- Stops the slide of an air cylinder at the end of its outward stroke.
- It sits on the flat inner face of the front cover, the datum. A stub stands 2 mm out of that face: 12.4 mm across, with a groove 11.7 mm across in its first 1.1 mm.
- A 10 mm rod runs through the stub; the cylinder bore around it is 20 mm.
- The slide's flat face, 10.6 to 18.7 mm across, must first touch at 3.5 mm and never reach the stub.
- It arrives with 0.174 J while air pushes with 314 N.
- Air must get between the faces when the slide starts back.
- Greased, dry compressed air. 4,000 a year, fitted by hand without adhesive.

The slide may travel 1.5 mm after first touch, so the rubber has to be stiff. NBR of 90 Shore A suits grease and air. A ring 12.5 mm inside and 17.5 mm outside gives an estimated 750 N/mm. From ½ x 750x² = 174 + 314x it closes by 1.2 mm, and by less in practice because rubber stiffens. This is to be tested.

Rubber moves aside rather than shrinking, so the ring leaves 1.25 mm to the bore for its bulge.

An inward foot, 11.7 mm across and 1.05 mm thick, snaps over the stub into the groove. Four radial vents, 1.5 mm wide and 0.6 mm deep, cross the striking face. Without them a seated slide would start back on only 74 of its 236 mm².

It is pressed in a two-part mould that parts at the middle of the foot.

The part in build123d (millimetres):

```python
"""Front bumper."""

from build123d import *

EDGE = 0.3  # chamfer on edges and mouths
DIAGONAL = 45  # of the first vent, from the X axis
BUMPER_T = 3.5  # gives about 1 under the hardest rated blow, of the 1.5 that it stands proud
FOOT_T, FOOT_LIP = 1.1, 0.4  # the groove at the stub's root
FOOT_PLAY = 0.05
FRONT_BUMPER = (12.5, 17.5)
VENTS, VENT_W, VENT_DEPTH = 4, 1.5, 0.6  # let air under a seated bumper
UP = (Align.CENTER, Align.CENTER, Align.MIN)


def turned(*outline):
    """A section for revolving about Z, from (diameter, z) corners."""
    with BuildSketch(Plane.XZ) as section:
        with BuildLine():
            Polyline(*[(d / 2, z) for d, z in outline], close=True)
        make_face()
    return section.sketch


def bumper(inside, outside):
    """A rubber ring that strikes with its face z = 0; its foot points inward."""
    foot, heel = inside - 2 * FOOT_LIP, BUMPER_T - FOOT_T + FOOT_PLAY
    with BuildPart() as rubber:
        revolve(turned((inside, 0), (outside, 0), (outside, BUMPER_T), (foot + 2 * EDGE, BUMPER_T), (foot, BUMPER_T - EDGE), (foot, heel), (inside, heel)), Axis.Z)
        with PolarLocations((inside + outside) / 4, VENTS, DIAGONAL):
            Box(outside - inside, VENT_W, VENT_DEPTH, align=UP, mode=Mode.SUBTRACT)
    return rubber.part


result = bumper(*FRONT_BUMPER)
```
